At the top of a robot's hollow waist, a cable harness must be held exactly on the axis, so that it only twists when the robot turns. Design the part that holds its clamp. 600 a year.

Datum: the turret's flat top, z = 0, on the waist axis.
- A round opening of 125 lies about the axis; the flat begins outside it.
- Two M6 threads, 14 deep, are at x = 85, y = ±22.
- The clamp is a split plastic block, 68 wide along y and 28 high. Its back must stand at x = 24, facing the axis, with its middle at z = 22. Two M6 screws pass through it at y = ±26, and need room for nuts behind.

The harness is 35 thick and hangs with about 50 N. Indoors, dusty.

An angle of 2 mm DC01 sheet does this with one bend; it is laser-cut, bent, tumbled so that no edge cuts a cable, and powder-coated.

The upright's face stands at x = 24 and is 36 high, level with the clamp's top. It is 76 wide, which covers the 68 clamp. The foot runs out to x = 100, past the two screws at 85.

The foot bridges the opening, so it bends where the flat begins, up to 62.5 mm from the harness: 50 x 62.5 / (76 x 2² / 6) = 62 MPa. That is well below the sheet's yield.

All four holes are 7 for M6, which lets the clamp be set on the axis. The harness passes 6.5 mm from the upright.

The model, in FreeCAD:

```python
"""Harness bracket. Here Y points up and Z runs across, along the brief's -y; the brief's datum lies at X = 390, Y = -275."""

import math
import FreeCAD as App
import Part
from FreeCAD import Vector

SHOULDER_OFFSET = 390
SHEET, BEND_RADIUS, SHEET_CORNER = 2, 2, 4
DOME_TOP = -275
CLIP_HIGH = 48
CLIP_PITCH = 52
TRUNK_SCREWS = [(SHOULDER_OFFSET + 85, side * 22) for side in (1, -1)]
MID = SHEET / 2
TRUNK_LEVEL = DOME_TOP + 22

# turret floor: (X, Y), along Z
z0, z1 = -38, 38
x0, x1 = SHOULDER_OFFSET + CLIP_HIGH / 2, SHOULDER_OFFSET + 100
y0, y1 = DOME_TOP, TRUNK_LEVEL + 14
outer = BEND_RADIUS + SHEET
bend = Vector(x0 + outer, y0 + outer, z0)


def on_bend(radius, angle):
    a = math.radians(angle)
    return bend + Vector(radius * math.cos(a), radius * math.sin(a), 0)


profile = Part.Wire([
    Part.LineSegment(Vector(x1, y0, z0), on_bend(outer, 270)).toShape(),
    Part.Arc(on_bend(outer, 270), on_bend(outer, 225), on_bend(outer, 180)).toShape(),
    Part.LineSegment(on_bend(outer, 180), Vector(x0, y1, z0)).toShape(),
    Part.LineSegment(Vector(x0, y1, z0), Vector(x0 + SHEET, y1, z0)).toShape(),
    Part.LineSegment(Vector(x0 + SHEET, y1, z0), on_bend(BEND_RADIUS, 180)).toShape(),
    Part.Arc(on_bend(BEND_RADIUS, 180), on_bend(BEND_RADIUS, 225), on_bend(BEND_RADIUS, 270)).toShape(),
    Part.LineSegment(on_bend(BEND_RADIUS, 270), Vector(x1, y0 + SHEET, z0)).toShape(),
    Part.LineSegment(Vector(x1, y0 + SHEET, z0), Vector(x1, y0, z0)).toShape(),
])
sheet = Part.Face(profile).extrude(Vector(0, 0, z1 - z0))

# the four sheet corners are the only edges as short as the sheet is thick
corners = [e for e in sheet.Edges if abs(e.Length - SHEET) < 1e-4]
sheet = sheet.makeFillet(SHEET_CORNER, corners)

holes = [Part.makeCylinder(7 / 2, 2 * SHEET, Vector(x, DOME_TOP + MID - SHEET, z), Vector(0, 1, 0))
         for x, z in TRUNK_SCREWS]
holes += [Part.makeCylinder(7 / 2, 2 * SHEET, Vector(x0 + MID - SHEET, TRUNK_LEVEL, side * CLIP_PITCH / 2), Vector(1, 0, 0))
          for side in (1, -1)]

result = sheet.cut(holes)
Part.show(result)
```
